Each driven wheel of a small floor robot slides up and down on two vertical rods. We want a soft stop at both ends of every rod, so that the sliding bushing never strikes metal. That makes 3,200 a year.

The rod is 10 in diameter and 68 long between a steel foot and a steel washer. The bushing is a sealed, greased ball bushing, 55 long and 19 in diameter, and needs 4.5 of free travel each way from its middle position. A coil spring of 20.8 inside diameter surrounds the upper end of the bushing and the upper stop.

With the robot lifted, about 40 N rests on each lower stop; dips in the floor give short knocks. The stop must stay at its end of the rod without help while the fitters build the unit. Indoors, 5 to 40 °C.

The length is settled by the rod: 68 - 55 - 2 x 4.5 leaves 4 mm, so each end gets 2 mm. A plain ring of that thickness, cut by laser from nitrile rubber sheet, is all that fits. Natural rubber wouldn't last here: it swells and softens in the grease that the ball bushing leaves on the rod, so the ring would loosen, and every 10% that it thickened would take 0.2 mm from the travel at that end. Nitrile rubber hardly swells in mineral oil grease, so it keeps its grip and its thickness.

The bore is 9.4 on a 10 rod. Stretched by 0.6, the ring grips the rod and stays where the fitter pushes it, with no glue and no groove.

Outside it measures 18, and about 18.4 once stretched over the rod. That is just under the bushing's 19, so nearly the whole end face lands on rubber, and it leaves 1.2 mm all round to the spring at the upper end. The ring's area is π/4 x (18² - 9.4²) = 185 mm², so 40 N presses it with 0.2 MPa. One shape serves both ends of all rods.

The part in CadQuery (millimetres):

```python
"""Buffer."""

import cadquery as cq

GUIDE_D = 10
BUFFER_D = 18
BUFFER_T = 2  # nitrile rubber sheet; natural rubber would swell in the bushing's grease

bore = GUIDE_D - 0.6
d = BUFFER_D
length = BUFFER_T

result = cq.Workplane("XY").circle(d / 2).circle(bore / 2).extrude(length)
```
